This closes a floor robot's underside. Datum: robot's centre on the floor; x left, y rearward, z up. Lowest face z 10; chassis underside z 17.5.

- Screws: (±79, −110), (±56, −78), (±73, 98).
- Battery, 195 g: rests at z 12.5, centre (0, −74.5).
- Wheels and arms: x ±96 to ±139, y −44 to 54, arm ahead and inboard.
- Side brushes: (±112, −80), stiff to Ø40.
- Roller head: x −87 to 93, y −49 to 25. Its guard rises into the cover, and a finger must reach its two latches, at x ±62, from behind.
- Caster: Ø37.4 at (0, −121).
- Edge sensors, 13 x 5: (±28, −136), (±130, −38). Their nests under the chassis, 19.2 x 11.2, reach down to z 13.2.
- Charging contacts: (±42, −108).
- Mop-tank slots, 14 x 4: (±60, 122).
- Speaker: (−47, 97).
- Bumper trim, round the front to 76° each side, needing 4.7 of room to move: radius 148 above z 16.3, radius 158.5 above z 15.2.

Sills push up with 24.5 N. 150,000 yearly.

A 2.5 mm ABS plate puts the battery at z 12.5 and the belly at z 10. From radius 145.5 the edge rises at 35° to z 17, so a sill lifts the robot instead of stopping it. The inside of a plain slope would strike the outer corners of the edge sensors' nests, by 0.4 mm at the front pair and 0.2 mm at the side pair. It is therefore cut down to z 13 there, which clears the nests by 0.2 mm and leaves at least 1.6 mm of wall.

So many openings weaken a flat plate. Rims round those for the wheels, side brushes and roller head stiffen it again and close the space up to the chassis, except beside the side brushes. There they run out into the sloping edge, up to z 16. If they stopped at radius 143.5, short of the edge, they would leave four gaps, 3.5 mm high and up to 7.7 mm wide, that let in swept dirt. Above that, the bumper's trim needs its room, so a low slit stays open to fine dirt. The brush openings are 60 mm wide, which leaves 10 mm round the stiff part for bristles to bend.

Along the front, the edge is cut off at z 16 and back to radius 153.8, so the bumper's trim can slide over it.

Six wells take the screws, whose heads end about 3 mm above the belly and cannot scrape. The windows for the charging contacts are bevelled to guide the dock. Nineteen 2.5 mm holes let the speaker be heard.

Everything draws straight up or down, so the mould needs no slides.

The part in CadQuery (millimetres):

```python
"""Bottom cover."""

import math
import cadquery as cq

WALL, PLATE = 2, 2.5  # walls, and the large flat plates
DRAFT = 1
STEEP = 0.6  # draft of tall walls
CLEAR = 2.9
TOP_Z = 78
FLOOR_Z = 20  # top of the chassis's floor plate, not the ground
BELLY_R, BELLY_Z = 155.5, 10  # the bottom cover's rim, and the floor clearance
BELLY_SCREWS = [(s * x, y) for s in (1, -1) for x, y in ((79, -110), (56, -78), (73, 98))]
TANK_SLOTS = [(60, 122), (-60, 122)]  # for the clip-on mop tank
BUMPER_ROOM = 4.7
TRIM_Z = 15.2
TRIM_LIP_R, TRIM_LIP_Z, TRIM_BEAD_R = 148, (16.3, 17.9), 158.5  # the lip slides between chassis and bottom cover, behind a bead that laps the cover's edge
CLIFFS = [(28, -136), (-28, -136), (130, -38), (-130, -38)]  # the front pair looks 21.5 ahead of the caster's roller, which trails its stem by 6.5
ARM_ROOM_X = (96.4, 115.4)
WHEEL_ROOM_X = (118.2, 139)
WHEEL_ROOM_Y = -22.6
CASTER_Y = -121
CASTER_WELL_R = 20
BRUSH_X = 112
BRUSH_Y = -80
BRUSH_RECESS_R = 30
ROLLER_SHIFT = 6
IDLE_X = 80.5
HOOD_Y = (-38, 17.1)
LATCH_X = 62
GUARD_NOSE = 8.5
GUARD_TAIL = 7
SPEAKER = (-47, 97)
PAD_X = 42
PAD_Y = -108
PAD_WINDOW = 18
SIDES = (1, -1)
BRUSHES = [(s * BRUSH_X, BRUSH_Y) for s in SIDES]
UNDER_Z = FLOOR_Z - PLATE
INSIDE_Z = BELLY_Z + PLATE
RELIEF_R = TRIM_LIP_R - BUMPER_ROOM - 0.3


def sin(a):
    return math.sin(math.radians(a))


def cos(a):
    return math.cos(math.radians(a))


def tan(a):
    return math.tan(math.radians(a))


def bearing(r, a):
    """The point at radius r, a degrees from the front toward the left."""
    return r * sin(a), -r * cos(a)


def at(z):
    return cq.Workplane("XY", origin=(0, 0, z))


def sector(r0, r1, a0, a1, z0, z1):
    middle = (a0 + a1) / 2
    return (
        at(z0)
        .moveTo(*bearing(r0, a0))
        .lineTo(*bearing(r1, a0))
        .threePointArc(bearing(r1, middle), bearing(r1, a1))
        .lineTo(*bearing(r0, a1))
        .threePointArc(bearing(r0, middle), bearing(r0, a0))
        .close()
        .extrude(z1 - z0)
    )


def drafted(x0, x1, y0, y1, z0, z1, r=0, angle=DRAFT):
    """The rectangle at z0, extruded to z1 and narrowing by the draft angle."""
    face = cq.Sketch().rect(x1 - x0, y1 - y0)
    if r:
        face = face.vertices().fillet(r)
    return cq.Workplane("XY", origin=((x0 + x1) / 2, (y0 + y1) / 2, z0)).placeSketch(face).extrude(z1 - z0, taper=angle)


def pegs(points, d, z0, z1, angle=DRAFT):
    """Round bosses or holes of diameter d at z0."""
    cone = cq.Solid.makeCone(d / 2, d / 2 - (z1 - z0) * tan(angle), z1 - z0)
    return at(z0).pushPoints(points).eachpoint(lambda loc: cone.moved(loc))


def bores(points, d, z0, z1):
    return at(z0).pushPoints(points).circle(d / 2).extrude(z1 - z0)


def turned(*profile):
    """A profile of (radius, height) revolved about z."""
    return cq.Workplane("XZ").polyline(profile).close().revolve(360, (0, 0, 0), (0, 1, 0))


def guard_opening(grow, z0, z1, angle=DRAFT):
    """The guard rises into the bottom cover; a finger reaches each latch from behind."""
    y0, y1 = HOOD_Y[0] - GUARD_NOSE - 2.5, HOOD_Y[1] + GUARD_TAIL + 0.8
    opening = drafted(-IDLE_X - ROLLER_SHIFT - 1 - grow, 93.4 + grow, y0 - grow, y1 + grow, z0, z1, angle=angle)
    for s in SIDES:
        opening = opening.union(drafted(s * LATCH_X - 9 - grow, s * LATCH_X + 9 + grow, y0 + 9, y1 + 12 + grow, z0, z1, 3 + grow, angle))
    return opening


def wheel_openings(g, z0, z1, angle=DRAFT):
    """An L round each arm and its wheel: x from inboard, y from the front."""
    xs = ARM_ROOM_X[0] - g, 117 + g, WHEEL_ROOM_X[1] + 0.1 + g
    ys = -44 - g, WHEEL_ROOM_Y - 0.9 - g, 53.5 + g
    return (
        drafted(xs[0], xs[1], ys[0], ys[2], z0, z1, angle=angle)
        .union(drafted(xs[0], xs[2], ys[1], ys[2], z0, z1, angle=angle))
        .mirror("YZ", union=True)
    )


def speaker_holes():
    return [SPEAKER, *[(SPEAKER[0] + r * cos(360 * k / n), SPEAKER[1] + r * sin(360 * k / n)) for r, n in ((5, 6), (9.6, 12)) for k in range(n)]]


cover = turned((0, BELLY_Z), (145.5, BELLY_Z), (BELLY_R, UNDER_Z - 0.5), (BELLY_R, UNDER_Z), (152.9, UNDER_Z), (144.8, INSIDE_Z), (0, INSIDE_Z))

# Rims round the openings, and the screws' wells
within_edge = turned((0, BELLY_Z + 0.5), (145, BELLY_Z + 0.5), (154.5, UNDER_Z), (0, UNDER_Z))  # rims run out into the sloping edge
rims = (
    wheel_openings(1.6, INSIDE_Z - 1, UNDER_Z)
    .union(pegs(BRUSHES, 2 * BRUSH_RECESS_R + 3.4, INSIDE_Z - 1, UNDER_Z))
    .intersect(within_edge)
)
cover = (
    cover.union(rims)
    .union(guard_opening(1.6, INSIDE_Z - 1, UNDER_Z))
    .union(pegs(BELLY_SCREWS, 9, INSIDE_Z - 1, UNDER_Z))
)

# The bumper's trim slides on the front of the cover's rim
cover = (
    cover.cut(sector(RELIEF_R, 170, -82, 82, TRIM_LIP_Z[0] - 0.3, TOP_Z))
    .cut(sector(TRIM_BEAD_R - BUMPER_ROOM, 170, -82, 82, TRIM_Z, TOP_Z))
)

# For wheels, side brushes and brush head
cover = (
    cover.cut(wheel_openings(0.1, BELLY_Z - 1, UNDER_Z + 1, STEEP))
    .cut(pegs(BRUSHES, 2 * BRUSH_RECESS_R + 0.3, BELLY_Z - 1, UNDER_Z + 1, STEEP))
    .cut(guard_opening(0.1, BELLY_Z - 1, UNDER_Z + 1, STEEP))
)

for s in SIDES:
    x, half = s * PAD_X, PAD_WINDOW / 2 + 1
    cover = cover.cut(drafted(x - half, x + half, PAD_Y - half, PAD_Y + half, BELLY_Z, INSIDE_Z, 3, 26.5))

cover = (
    cover.cut(bores([(0, CASTER_Y)], 2 * CASTER_WELL_R, BELLY_Z, INSIDE_Z))
    .cut(at(BELLY_Z).pushPoints(CLIFFS).rect(13.4, 5.4).extrude(PLATE).edges("|Z").fillet(2.2))
    .cut(at(INSIDE_Z + 0.5).pushPoints(CLIFFS).rect(20, 12).extrude(UNDER_Z - INSIDE_Z - 0.5))  # room for the corners of the sensors' nests
    .cut(at(BELLY_Z).pushPoints(TANK_SLOTS).rect(14, 4).extrude(PLATE).edges("|Z").fillet(1))
    .cut(bores(speaker_holes(), 2.5, BELLY_Z, INSIDE_Z))
    .cut(pegs(BELLY_SCREWS, 6, BELLY_Z, UNDER_Z - WALL))
    .cut(bores(BELLY_SCREWS, CLEAR, BELLY_Z, UNDER_Z))
)

result = cover
```
